Under the cast foot of a bench robot, an 88 mm opening gives access to the screws of its waist drive, and it must be closed against dirt and fingers once the arm is built. The foot's underside, which is the datum and stands flat on the bench, has a round recess 115 mm across and 3.5 mm deep with four M4 threads on a 100 mm circle. Nothing may stand below the datum; the cover carries no load, works in dry indoor air and is needed 300 times a year.

A flat disc is enough. I cut it by laser from 3 mm S235, a low-cost sheet, and zinc plate it against rust.

The foot must stand flat, so nothing may reach the bench. At 3 mm the plate lies 0.5 mm inside the recess. The four screws are countersunk: a 9 mm cone on a 4.5 mm hole goes 2.25 mm deep, so the sheet has room for the whole head. Thinner sheet, say 2 mm, would not hold that cone.

The disc is 114 mm across, which leaves 0.5 mm all round in the recess. It overlaps the opening by 13 mm on every side. The holes are evenly spaced, so it fits in any of four positions.

The part in FreeCAD (millimetres):

```python
"""Bottom plate, drawn upside down: z = 0 lies on the recess's floor, and the countersunk face at z = 3 looks down at the bench."""

from math import cos, radians, sin

import FreeCAD as App
import Part
from FreeCAD import Vector

CLEAR = {3: 3.4, 4: 4.5, 5: 5.5, 6: 6.6, 8: 9, 10: 11}


def polar(d, angles):
    return [(d / 2 * cos(radians(a)), d / 2 * sin(radians(a))) for a in angles]


def ring(d, count, start=0):
    return polar(d, [start + 360 * k / count for k in range(count)])


BOTTOM_D, BOTTOM_T, BOTTOM_BOLTS = 114, 3, ring(100, 4, 0)
SINK_D = 9  # ISO 10642 M4

plate = Part.makeCylinder(BOTTOM_D / 2, BOTTOM_T)
sink_depth = (SINK_D - CLEAR[4]) / 2  # 90 degree countersink
for x, y in BOTTOM_BOLTS:
    hole = Part.makeCylinder(CLEAR[4] / 2, BOTTOM_T, Vector(x, y, 0))
    sink = Part.makeCone(SINK_D / 2, CLEAR[4] / 2, sink_depth, Vector(x, y, BOTTOM_T), Vector(0, 0, -1))
    plate = plate.cut(hole).cut(sink)

result = plate.removeSplitter()
Part.show(result)
```
